Six of these make the rotor of an air turbine. Air meets them at the rim, drags them round by friction and spirals inward between them. It must then get out rearward through the stack.

- Shaft seat: 7.98 mm, with two flats 7.0 mm apart.
- Rings 14 mm across and 0.46 mm thick separate the discs; a 16 mm collar clamps the last one.
- Chamber: 70 mm bore and 9.3 mm wide for the whole stack, with running room at both ends.
- Outlet behind the stack: 32 mm across, round the shaft.
- Speed: 30,000 rpm in use and up to 36,400 rpm off load.
- Torque: 0.063 N m at stall, shared by the six.
- Air: dry, near room pressure and temperature.
- Quantity: 2,400 a year.

Spin sets the stress, and it rises with density, so I use 6061 aluminium. Sheet of 0.91 mm makes a stack of 7.76 mm and leaves about 1.5 mm of the chamber's width as running room.

At 68.5 mm across, the disc has 0.75 mm to the chamber wall. With only a centre hole it would see about 26 MPa at 30,000 rpm; with the ports I estimate 42 MPa, or 62 at 36,400 rpm, against a yield of 276.

Four curved ports, 7 mm wide on a 12 mm radius, let the air out. They reach from 8.5 to 15.5 mm radius, just outside the clamping collar and just inside the outlet. The spokes between them are 3.9 mm at the narrowest.

The hole's 8.00 mm round centres the disc. Its flats drive it and keep the six discs' ports in line, provided that all six go on the same way up. A disc also fits turned over, and then covers about 43% of the ports' area, so look through the ports before the collar goes on. Ports, hole and rim are milled in one set-up, so that the rim runs true.

CAD program (CadQuery, mm):

```python
"""Disc. Two flats drive it; the air leaves through the ports round them. 42 MPa at 30,000 rpm, first standing wave at 49,000."""

import math

import cadquery as cq

SHAFT_D = 8
FLAT_PLAY = 0.15
HOLE_CORNER_R = 1.2
DISC_D = 68.5
DISC_T = 0.91
DISC_PORTS, DISC_PORT_R, DISC_PORT_W, DISC_PORT_ARC = 4, 12, 7, 36
DISC_SEAT_AF = 7


def flatted_hole(d, af):
    """The milled hole for a seat with two flats."""
    flats = cq.Workplane("XY").rect(af + 2 * FLAT_PLAY, 2 * d).extrude(DISC_T)
    return (
        cq.Workplane("XY")
        .circle(d / 2)
        .extrude(DISC_T)
        .intersect(flats)
        .edges("|Z")
        .fillet(HOLE_CORNER_R)
    )


def arc_slot(r, width, arc):
    """A round-ended slot along an arc that starts on +x."""
    a = math.radians(arc)
    w = width / 2

    def at(radius, angle, along=0):
        return (
            radius * math.cos(angle) - along * math.sin(angle),
            radius * math.sin(angle) + along * math.cos(angle),
        )

    return (
        cq.Workplane("XY")
        .moveTo(*at(r + w, 0))
        .threePointArc(at(r + w, a / 2), at(r + w, a))
        .threePointArc(at(r, a, w), at(r - w, a))
        .threePointArc(at(r - w, a / 2), at(r - w, 0))
        .threePointArc(at(r, 0, -w), at(r + w, 0))
        .close()
        .extrude(DISC_T)
    )


hole = flatted_hole(SHAFT_D, DISC_SEAT_AF)
port = arc_slot(DISC_PORT_R, DISC_PORT_W, DISC_PORT_ARC)

disc = cq.Workplane("XY").circle(DISC_D / 2).extrude(DISC_T).cut(hole)
for i in range(DISC_PORTS):
    disc = disc.cut(port.rotate((0, 0, 0), (0, 0, 1), i * 360 / DISC_PORTS))

result = disc
```
